A jeweller's hand rests on this outer layer of a pliers handle for hours. Positions are from the pivot, jaws shut, with the handle toward +x and −y.

- It is fixed for good to a red TPU liner (x range × thickness): 2.2 to 12.4 × 8 mm at y = −26.2; 12.6 to 21.1 × 8 at −48; 17.3 to 24.3 × 7.7 at −64; 14.4 to 20.8 × 6.5 at −84; ends at −88.2.
- About 4 mm of the liner, which starts at y = −21.7, stays visible.
- A 1.5 mm air hole leaves the liner's end at x = 17 and must stay open.
- The opposite grip mirrors it about x = 0; they must not touch. Span over both is at least 45 mm.
- Squeeze: up to 100 N.
- Soft, matt black, with the look of foam.
- The maker cannot dip-coat, nor mould foamed plastic under 3 mm thick.
- Length from the pivot: at most 100 mm.
- Two per tool, 400,000 a year.

Real foam does not fit here. At the front edge the liner is about 1.8 mm from the centre line, so a 3 mm wall would cross it and the grips would collide. The cushion is instead solid soft TPU, moulded directly over the liner, to which it fuses. Grain in the mould gives it the matt look of foam.

The wall is 1 to 1.5 mm along most of the grip and thins toward the front edge, which stays 1.5 mm from the centre line. The section is 10 mm thick, with corners of about 4.4 mm radius, so no edge presses into the palm and the shape leaves a two-part mould.

The grip bows outward to x = 25.5, a span of 51 mm over the pair. It starts at y = −25.7, leaving the collar bare, and closes over the liner's end at −90.8. The air hole continues through that end.

CAD program (FreeCAD, mm):

```python
"""Foam grip."""

import FreeCAD as App
import Part
from FreeCAD import Vector

VENT_DIA = 1.5  # left by the core's pilot; it lets the air out as the sleeve goes on
GRIP_THICK, LINER_THICK = 10, 8
GRIP_ROUNDING = 0.44  # corner radius as a share of a section's smaller side
LINER_ROWS = [
    (-21.7, 3, 10, 6.7), (-22.4, 1.5, 10.8, 7.6), (-23.5, 0.4, 11.3, 7.9), (-24.7, 0.9, 11.8, LINER_THICK),
    (-26.2, 2.2, 12.4, LINER_THICK), (-29, 3.8, 13.6, LINER_THICK), (-33, 5.8, 15.3, LINER_THICK),
    (-40, 9.1, 18.1, LINER_THICK), (-48, 12.6, 21.1, LINER_THICK), (-56, 15.7, 23.4, 7.9),
    (-64, 17.3, 24.3, 7.7), (-72, 17, 23.9, 7.4), (-79, 15.7, 22.5, 7.1), (-84, 14.4, 20.8, 6.5),
    (-87, 14.5, 19.5, 5.2), (-88.2, 15.4, 18.6, 3.2),
]
FOAM_ROWS = [
    (-25.7, 1.5, 12.6, 8.8), (-26.8, 1.9, 13.4, 9.5), (-29, 3, 14.5, 9.9),
    (-33, 4.8, 16.3, GRIP_THICK), (-40, 8, 19.2, GRIP_THICK), (-48, 11.2, 22.2, GRIP_THICK),
    (-56, 14.2, 24.6, GRIP_THICK), (-64, 16.2, 25.5, GRIP_THICK), (-72, 15.9, 25.1, GRIP_THICK),
    (-79, 14.6, 23.6, 9.7), (-84, 13.2, 22, 9), (-87, 13.1, 20.7, 7.6), (-89.7, 14.7, 19, 4.4),
    (-90.8, 15.8, 18.2, 2.4),
]
VENT = Vector(sum(FOAM_ROWS[-1][1:3]) / 2, FOAM_ROWS[-1][0], 0)


def rounded_rect(width, height, radius):
    x, y = width / 2 - radius, height / 2 - radius
    arcs = [
        Part.makeCircle(radius, Vector(cx, cy, 0), Vector(0, 0, 1), start, start + 90)
        for cx, cy, start in [(x, -y, 270), (x, y, 0), (-x, y, 90), (-x, -y, 180)]
    ]
    edges = []
    for i, arc in enumerate(arcs):
        before = arcs[i - 1]
        edges.append(Part.makeLine(before.valueAt(before.LastParameter), arc.valueAt(arc.FirstParameter)))
        edges.append(arc)
    return Part.Wire(edges)


def grip_body(rows):
    sections = []
    for y, inner, outer, thick in rows:
        wire = rounded_rect(outer - inner, thick, GRIP_ROUNDING * min(outer - inner, thick))
        wire.Placement = App.Placement(
            Vector((inner + outer) / 2, y, 0), App.Rotation(Vector(1, 0, 0), 90)
        )
        sections.append(wire)
    return Part.makeLoft(sections, True, False, False, 8)


# the vent runs from the closed end into the liner's hollow
vent = Part.makeCylinder(VENT_DIA / 2, LINER_ROWS[-2][0] - VENT.y, VENT, Vector(0, 1, 0))

result = grip_body(FOAM_ROWS).cut(grip_body(LINER_ROWS)).cut(vent)
Part.show(result)
```
